- Where it sits: on a 25 mm steel pin that swings a mechanical leg sideways, between a bearing and the lever that turns the pin.
- Datum: the front face of the bearing's housing. The bearing's inner ring lies flush with it.
- Inner ring: bore 25 mm with a 1.1 mm chamfer, face out to about 33 mm. Outside that are the seal and outer ring, which don't turn with the pin.
- Housing: four M6 socket screws on a 66 mm circle, with heads 6 mm high. The lever sweeps over them by ±19°.
- The lever is pinned to the shaft. When the leg is pushed back it presses on this part with up to 1 kN.
- The part turns with the pin; there is no sliding.
- Volume: 4 a year.

The lever has to clear screw heads 6 mm high, so the spacer is 8 mm long and leaves 2 mm.

It may touch only the inner ring. Its outside is 31 mm, inside the ring's 33 mm face, so it never rubs on the seal. The bore is 25.2 mm and slides over the 25 mm pin by hand.

The ring's chamfer takes away contact up to 27.2 mm, and the spacer's own 0.3 mm edge ends it at 30.4 mm. About 145 mm² remains, so 1 kN presses with 7 MPa. Aluminium 6061-T6 is ample for that. It is turned and parted from bar in one chucking, which keeps the faces square to the bore, and then anodised.

CAD program (build123d, mm):

```python
"""Yoke spacer."""

from functools import cache
from build123d import *

CRANK_T = 15
BALL_W = 30
BALL_STANDOFF, KNEE_BALL_STANDOFF = 10, 16  # under the balls of the hip rods and the side rod, and of the knee rods: a rod that leans stays off its lever
BEAM_T = 30
YOKE_BEARING = "3205"
YOKE_HOUSING_L = 40
LEG_PLATE_T = 10
THIGH_W = 136
SHANK_W = 108
AXLE_D = 15
AXLE_BODY = 20
YOKE_PIN = 25
KNEE_ROCKER_U = 18
WASHER_T = 3
ROD_STANDOFF = 20
HUB_GAP = 3
CORD_STANDOFF = 96
PELVIS_HUB = (76, 60)
PELVIS_BEARING = "6205"
PELVIS_PIN_D = 25
BOARD_T = 22
DAMPER_T = 5
CLEAR = {3: 3.4, 4: 4.5, 5: 5.5, 6: 6.6, 8: 9, 10: 11, 12: 13.5, 16: 17.5}
RIVET_NUT = {6: (9, 13, 1.5, 18, 6.5), 10: (13, 19, 2, 24.5, 10)}  # hole, head, its height, length and thread
BEARING = {"6002": (15, 32, 9), "6205": (25, 52, 15), "3002": (15, 32, 13), "3205": (25, 52, 20.6), "3201": (12, 32, 15.9), "3200": (10, 30, 14)}


def outline(points, mode=Mode.ADD):
    """A polygon, whichever way round its points are listed."""
    turn = sum(a[0] * b[1] - a[1] * b[0] for a, b in zip(points, [*points[1:], points[0]]))
    Polygon(*(points if turn > 0 else points[::-1]), align=None, mode=mode)


def straight_tube(d, wall, start, end):
    with BuildSketch(Plane.XY.offset(start)) as ring:
        Circle(d / 2)
        Circle(d / 2 - wall, mode=Mode.SUBTRACT)
    extrude(ring.sketch, amount=end - start)


def turned(profile):
    """Revolves the half section (radius, z) about z."""
    with BuildSketch(Plane.XZ) as half:
        outline(profile)
    revolve(half.sketch, Axis.Z)


def sleeve(d, bore, length, edge=0.3):
    turned([(bore / 2, 0), (d / 2 - edge, 0), (d / 2, edge), (d / 2, length - edge), (d / 2 - edge, length), (bore / 2, length)])


LEVER_GAP = 8
BEARING_U = THIGH_W / 2 - BEARING["6002"][2]
SLEEVES = {
    "Yoke spacer": (YOKE_PIN + 6, YOKE_PIN + 0.2, LEVER_GAP),
    "Yoke sleeve": (YOKE_PIN + 6, YOKE_PIN + 0.2, BEAM_T + YOKE_HOUSING_L - 2 * BEARING[YOKE_BEARING][2]),
    "Hip sleeve": (AXLE_BODY, AXLE_D + 0.2, BEARING_U - KNEE_ROCKER_U - CRANK_T),
    "Rocker spacer": (AXLE_BODY, 8.4, 2 * KNEE_ROCKER_U),
    "Knee spacer": (AXLE_BODY, AXLE_D + 0.2, BEARING_U - SHANK_W / 2),
    "Axle washer": (AXLE_BODY, 8.4, WASHER_T),
    "Coupler sleeve": (14, 8.4, SHANK_W / 2 - LEG_PLATE_T - BALL_W / 2),
    "Cord spacer": (14, 8.4, CORD_STANDOFF),
    "Pelvis spacer": (PELVIS_PIN_D + 6, PELVIS_PIN_D + 0.2, HUB_GAP),
    "Pelvis sleeve": (PELVIS_PIN_D + 6, PELVIS_PIN_D + 0.2, PELVIS_HUB[1] - 2 * BEARING[PELVIS_BEARING][2]),
    "Deck sleeve": (12, CLEAR[6], BOARD_T + 2 * DAMPER_T - RIVET_NUT[6][2]),
    "Shaft washer": (32, 8.4, WASHER_T),
    "Rod spacer": (AXLE_BODY, 8.4, ROD_STANDOFF),
    "Ball spacer": (AXLE_BODY, 8.4, BALL_STANDOFF),
    "Knee ball spacer": (AXLE_BODY, 8.4, KNEE_BALL_STANDOFF),
}


@cache
def make_sleeve(name):
    outside, bore, length = SLEEVES[name]
    with BuildPart() as ring:
        if length > WASHER_T:
            sleeve(outside, bore, length)
        else:
            straight_tube(outside, (outside - bore) / 2, 0, length)
    return ring.part


result = make_sleeve('Yoke spacer')
```
